- Back half of a robot's head, 326 wide; it comes off for service.
- Datum: y backward from the neck's axis, z from the floor. Head's centre z = 1097.
- Front half: meets at y = 30, gap 1, from z = 982 to 1203.
- Head frame: four M4 nuts in a face at y = 70, x = ±95, z = 1077 and 1117. Screws are driven from behind.
- Caps fixed to the front half reach into this one: side caps to y = 71, z = 1064 to 1121 there and 1058 to 1133 at the seam; a top cap 125 wide to y = 77. About 1 mm round them.
- Neck: a ball 128 wide, radius 97.5 about an axis at z = 1050. The head nods 20° up and 15° down over it; the gap must stay under 4.
- Load: a shove of 90 N from behind.
- Light, painted, 150 a year. Printing this size is too dear; one mould is allowed.

With one mould allowed and printing ruled out by price, this is moulded ABS with walls of 2.5 mm. The head narrows steadily toward the back, so the shell draws straight off along y.

The openings must not spoil that. Those for the side caps, the top cap and the neck all run out at the seam and are widest there, so the two mould halves form them without slides. The neck's opening is 134 wide at the seam and ends in a half ellipse at y = 88, which keeps the gap to the ball between 1 and 3.5 mm while nodding.

Four hollow bosses reach forward to the frame's face at y = 70. Each has a 4.5 hole through a 2.5 mm floor, and a well 9 across that widens toward the back for draft and takes the screw's head. A central shove of 90 N puts about 23 N on each.

The back wall meets the sides inside in a radius of 2. Boss roots get only 0.7, to keep thick spots and sink marks small.

CAD program (CadQuery, mm):

```python
"""Rear head shell."""

import math
import cadquery as cq

MOULD_WALL = 2.5  # mouldings
MOULD_FILLET, BOSS_FILLET = 2, 0.7  # their inside corners: between walls, and at a boss's root and screw seat
SEAM = 1  # gap between two shells
BALL_W = 128
HEAD_Z, HEAD_SPLIT = 1097, 30
HEAD_REAR = [(HEAD_SPLIT + SEAM / 2, 163, 115, 106, 2.95, 2.95, 0.08), (62, 156, 108, 101, 2.9, 2.9, 0.07), (95, 136, 91, 85, 2.8, 2.8, 0.05), (120, 103, 66, 62, 2.6, 2.6, 0.03),
             (134, 60, 36, 34, 2.5, 2.5, 0)]
EAR = [(-25, 1061), (HEAD_SPLIT, 1057), (72, 1063), (72, 1122), (HEAD_SPLIT, 1134), (-25, 1122)]  # side cap: y, z
CROWN_D, CROWN_FRONT, CROWN_BACK = 124, -68, 78
THROAT_W, THROAT_FRONT, THROAT_BACK = BALL_W + 4, -78, 88  # the head's opening, 1 to 3.5 clear of the ball at every angle


def four(x, y, x0=0, y0=0):
    return [(x0 + i * x, y0 + j * y) for j in (-1, 1) for i in (-1, 1)]


FRAME_BACK = 70
BACK_BOSSES = four(95, 20)  # x and height over HEAD_Z
HEAD_AXES = cq.Plane(origin=(0, 0, HEAD_Z), xDir=(-1, 0, 0), normal=(0, 1, 0))


def even(rows, count):
    """Rows at even steps, on curves that pass through the given ones and never overshoot them."""
    steps = [math.hypot(b[0] - a[0], max(abs(v - u) for u, v in zip(a[1:4], b[1:4]))) for a, b in zip(rows, rows[1:])]
    rates = [[(v - u) / h for u, v in zip(a, b)] for a, b, h in zip(rows, rows[1:], steps)]
    slopes = [rates[0], *([2 * p * q / (p + q) if p * q > 0 else 0 for p, q in zip(a, b)] for a, b in zip(rates, rates[1:])), rates[-1]]
    out = []
    for i in range(count):
        s, k = i * sum(steps) / (count - 1), 0
        while k < len(steps) - 1 and s > steps[k]:
            s, k = s - steps[k], k + 1
        t, h = s / steps[k], steps[k]
        out.append([(1 + 2 * t) * (1 - t) ** 2 * a + t * (1 - t) ** 2 * h * p + t * t * (3 - 2 * t) * b + t * t * (t - 1) * h * q
                    for a, b, p, q in zip(rows[k], rows[k + 1], slopes[k], slopes[k + 1])])
    return out


def outline(row, count=56):
    """Points round one section, from +y on. The taper narrows both halves."""
    level, half, minus, plus, full_minus, full_plus, taper = row
    points = []
    for k in range(count):
        turn = 2 * math.pi * k / count
        turn += 0.13 * math.sin(4 * turn)  # closer at the corners
        u, v = -math.sin(turn), math.cos(turn)
        reach, full = (plus, full_plus) if v > 0 else (minus, full_minus)
        size = (abs(u) ** full + abs(v) ** full) ** (1 / full)
        y = reach * v / size
        lean = taper * (math.hypot(y, 8) - 8)
        points.append(cq.Vector((half - lean) * u / size, y, level))
    return points


def sections(rows, wall=0.0, count=14):
    """The sections of a body, each moved in by wall, measured square to the skin."""
    rings = [outline(row) for row in even(rows, count)]
    out = []
    for k, ring in enumerate(rings):
        before, after, moved = rings[max(k - 1, 0)], rings[min(k + 1, count - 1)], []
        for i, point in enumerate(ring):
            along = (ring[(i + 1) % len(ring)] - ring[i - 1]).normalized()
            normal, rise = cq.Vector(along.y, -along.x, 0), after[i] - before[i]
            moved.append(point - normal * (wall * math.hypot(1, rise.dot(normal) / rise.z)))
        out.append(moved)
    return out


def closed(points):
    return cq.Wire.assembleEdges([cq.Edge.makeSpline(points, periodic=True, parameters=list(range(len(points) + 1)))])


def lofted(rings, at):
    return cq.Solid.makeLoft([closed([at.toWorldCoords(p) for p in ring]) for ring in rings])


def head(wall=0.0):
    """The rear half of the head; the room inside runs past the split."""
    rings = sections(HEAD_REAR, wall)
    if wall:
        rings[0] = [p - cq.Vector(0, 0, 0.3) for p in rings[0]]
    body = cq.Workplane(obj=lofted(rings, HEAD_AXES))
    if wall:
        beyond = cq.Workplane("XY").box(400, 100, 400, centered=(True, False, True))
        body = body.cut(beyond.translate((0, HEAD_REAR[-1][0] - wall, HEAD_Z)))
    return body


def ears():
    return (
        cq.Workplane("YZ", origin=(130, 0, 0))
        .polyline(EAR).close()
        .extrude(70)
        .edges("|X").edges("<Y or >Y").fillet(6)
        .mirror("YZ", union=True)
    )


def crown():
    """An opening that is widest on the head's split, so that both moulds draw out of it."""
    half = CROWN_D / 2 + 1.5
    return (
        cq.Workplane("XY", origin=(0, 0, HEAD_Z + 70))
        .polyline([(2.5 - half, CROWN_FRONT), (half - 2.5, CROWN_FRONT), (half, HEAD_SPLIT),
                   (half - 1.5, CROWN_BACK), (1.5 - half, CROWN_BACK), (-half, HEAD_SPLIT)])
        .close()
        .extrude(60)
        .edges("|Z").edges("<Y").fillet(58)
        .edges("|Z").edges(">Y").fillet(44)
    )


def throat():
    """A half circle in front and a half ellipse behind; it is widest on the head's split."""
    half = THROAT_W / 2
    return (
        cq.Workplane("XY", origin=(0, 0, HEAD_Z - 130))
        .moveTo(-half, THROAT_FRONT + half)
        .threePointArc((0, THROAT_FRONT), (half, THROAT_FRONT + half))
        .lineTo(half + 1, HEAD_SPLIT)
        .ellipseArc(half + 1, THROAT_BACK - HEAD_SPLIT, 0, 180)
        .close()
        .extrude(70)
    )


def cone(x, z, y0, d0, y1, d1):
    """A cone along y, at x and at z over HEAD_Z."""
    return cq.Workplane(obj=cq.Solid.makeCone(d0 / 2, d1 / 2, y1 - y0, cq.Vector(x, y0, HEAD_Z + z), cq.Vector(0, 1, 0)))


def head_room():
    """The room inside the rear half, between its bosses, with all its corners rounded."""
    room = head(MOULD_WALL).faces(">Y").edges().fillet(MOULD_FILLET)
    skin = head(1.2)
    for x, z in BACK_BOSSES:
        room = room.cut(cone(x, z, FRAME_BACK, 13, 140, 15.4).intersect(skin))
    roots = [edge for face in room.faces().vals() for root in face.innerWires() for edge in root.Edges()]
    return room.newObject(roots).fillet(BOSS_FILLET)


# sunk screw seats
well = (
    cq.Workplane("XY")
    .polyline([(0, 0), (2.25, 0), (2.3, MOULD_WALL), (4.5, MOULD_WALL), (5.3, 62), (0, 62)])
    .close()
    .revolve(360, (0, 0, 0), (0, 1, 0))
    .edges(cq.selectors.RadiusNthSelector(2)).fillet(BOSS_FILLET)
)

shell = head().cut(head_room()).cut(ears()).cut(crown()).cut(throat())
for x, z in BACK_BOSSES:
    shell = shell.cut(well.translate((x, FRAME_BACK, HEAD_Z + z)))

result = shell
```
